This part joins the middle of a small four-rotor aircraft; six are needed a year. From the craft's centre, x aft, it meets:

- below, clamps on two lengthwise 12 mm tubes at x −276, −90, 90 and 288, y ±30, M3 at ±9 in y
- above, cross-tube clamps at (±60, ±72), M3 at ±8 in x
- power board, M3 on a 30.5 mm square
- four 22 × 42 mm speed controllers, taped at (±19, ±61), long side across
- also taped, first size in x: lamp driver, 28 × 30 mm, at (−91, 0); 5 V converter, 28 × 18 mm, at (118, 24); receiver, 28 × 17 mm, at (118, −24)
- cover columns at (±41, ±68), 0.9 mm position error
- sensor-box bushes, 14 mm with 9 mm collars, at (−293, ±39) and (−119, ±45)
- lead post at (71.5, ±8.5); battery stop at (176, ±42)
- 12 mm button at (160, 0)
- 86 mm wide pack lying flat round x 257, on a self-adhesive pad 100 mm long and 80 mm wide at x 248, with a 20 mm strap at x 240

A 61 mm round camera centred at x −335 hangs at the same height. The rotors lift 120 N in all; a wall strike puts 320 N on the pack.

The power board and controllers are fixed to this plate, so I want an insulator: phenolic laminate, 3 mm, routed in one outline with all its holes. The tubes below give the bending stiffness, so the plate can be opened up. Nine windows along the middle and four at the sides remove material between the fixings.

The outline follows what it carries. It is 100 mm wide along most of its length and 168 mm at the centre, because the controllers reach 82 mm from the centre line. At the rear bushes it widens to 116 mm; at 100 mm their 9 mm holes would leave half a millimetre of edge. The front is cut back 12 mm behind the camera.

The screws into the lengthwise tubes' clamps are countersunk, since the pack lies over some of them. Notches 24 mm long and 7 mm deep bring the strap in against the pack's sides. The column holes are 4.8 mm, which takes up the cover's error.

CAD program (build123d, mm):

```python
"""Deck."""

from build123d import *

M3_CLEAR = 3.2
M3_SUNK_HEAD = 6.72
BOSS_D = 9
BIG_TUBE, SMALL_TUBE = 12, 10
CROSS_X = 60
SPINE_Y = 30
SPINE_CLAMP_X = (-276, -90, 90, 288)
CLAMP_SCREW = 3
BIG_PITCH, SMALL_PITCH = BIG_TUBE + 2 * CLAMP_SCREW, SMALL_TUBE + 2 * CLAMP_SCREW
SHELL_HOLE = 4.8  # under washers, for the 0.9 by which a sintered and bonded shell may be off at its feet
ARM_COLUMN = (41, 68)
DECK_T, DECK_FRONT, DECK_REAR, DECK_HALF, DECK_BAY, DECK_TAPER, PLATE_CORNER = 3, -304, 300, 50, (76, 84), 26, 6
DECK_SHOULDER, DECK_NOTCH = (-136, 58), (12, 50)  # wider at the rear isolators, and cut back behind the lower depth camera
DECK_CLAMP_Y = 72
DECK_WINDOWS = [(-272, 22, 26), (-221, 68, 70), (-146, 68, 66), (-39, 36, 40), (0, 18, 60), (39, 36, 40), (114, 66, 26), (195, 38, 50), (263, 30, 40)]
DECK_SIDE_WINDOW, DECK_SIDE_WINDOW_AT = (30, 26), (49, 44)
BATTERY, BATTERY_X = (152, 86, 55), 257
STRAP_X = 240
STRAP_NOTCH = 24
STOP_PLAY = 0.5
STOP_SCREW_Y = 42
STACK = 30.5  # the power board's hole pattern
LEAD_POST_X = 71.5
LEAD_POST_SCREWS = 17
BUTTON_X, BUTTON_D = 160, 12
PAYLOAD_X = -298
PAYLOAD_LEN = 184
BUSH_COLLAR = 9
BLOCK = 10
ISOLATOR_U, ISOLATOR_Y = (BLOCK / 2, PAYLOAD_LEN - BLOCK / 2), (39, 45)
CORNERS = [(-1, -1), (-1, 1), (1, 1), (1, -1)]  # front left, front right, rear right, rear left
SIDES = (-1, 1)
DECK_CROSS_SCREWS = [(a * CROSS_X + c * SMALL_PITCH / 2, b * DECK_CLAMP_Y) for a, b in CORNERS for c in SIDES]
DECK_SPINE_SCREWS = [(x, b * SPINE_Y + c * BIG_PITCH / 2) for x in SPINE_CLAMP_X for b in SIDES for c in SIDES]
STACK_HOLES = [(a * STACK / 2, b * STACK / 2) for a, b in CORNERS]
COLUMNS = [(a * ARM_COLUMN[0], b * ARM_COLUMN[1]) for a, b in CORNERS]
ISOLATORS = [(u, b * y) for u, y in zip(ISOLATOR_U, ISOLATOR_Y) for b in SIDES]
DECK_ISOLATORS = [(PAYLOAD_X + u, y) for u, y in ISOLATORS]
STOP_SCREW_X = BATTERY[0] / 2 + STOP_PLAY + BOSS_D / 2
DECK_STOP_SCREWS = [(BATTERY_X - STOP_SCREW_X, b * STOP_SCREW_Y) for b in SIDES]
DECK_POST_SCREWS = [(LEAD_POST_X, b * LEAD_POST_SCREWS / 2) for b in SIDES]

bay_end = DECK_BAY[0] + DECK_TAPER
half = [(DECK_REAR, DECK_HALF), (bay_end, DECK_HALF), DECK_BAY, (-DECK_BAY[0], DECK_BAY[1]), (-bay_end, DECK_SHOULDER[1]), DECK_SHOULDER, (DECK_SHOULDER[0] - BLOCK, DECK_HALF),
        (DECK_FRONT, DECK_HALF), (DECK_FRONT, DECK_NOTCH[1] / 2), (DECK_FRONT + DECK_NOTCH[0], DECK_NOTCH[1] / 2 - DECK_NOTCH[0])]
with BuildPart() as part:
    with BuildSketch() as plan:
        Polygon(*half, *[(x, -y) for x, y in reversed(half)], align=None)
        fillet(plan.vertices(), PLATE_CORNER)
        for x, length, width in DECK_WINDOWS:
            with Locations((x, 0)):
                RectangleRounded(length, width, PLATE_CORNER, mode=Mode.SUBTRACT)
        with Locations(*[(a * DECK_SIDE_WINDOW_AT[0], b * DECK_SIDE_WINDOW_AT[1]) for a, b in CORNERS]):
            RectangleRounded(*DECK_SIDE_WINDOW, PLATE_CORNER, mode=Mode.SUBTRACT)
        with Locations(*[(STRAP_X, b * DECK_HALF) for b in SIDES]):
            RectangleRounded(STRAP_NOTCH, 2 * DECK_HALF - BATTERY[1], 2, mode=Mode.SUBTRACT)
        with Locations((BUTTON_X, 0)):
            Circle(BUTTON_D / 2 + 0.1, mode=Mode.SUBTRACT)
        with Locations(*DECK_ISOLATORS):
            Circle(BUSH_COLLAR / 2, mode=Mode.SUBTRACT)
        with Locations(*COLUMNS):
            Circle(SHELL_HOLE / 2, mode=Mode.SUBTRACT)
        with Locations(*DECK_CROSS_SCREWS, *STACK_HOLES, *DECK_STOP_SCREWS, *DECK_POST_SCREWS):
            Circle(M3_CLEAR / 2, mode=Mode.SUBTRACT)
    extrude(amount=DECK_T)
    with Locations(*[(*p, DECK_T) for p in DECK_SPINE_SCREWS]):  # sunk, so that no head meets the battery
        CounterSinkHole(M3_CLEAR / 2, M3_SUNK_HEAD / 2, DECK_T, 90)

result = part.part
```
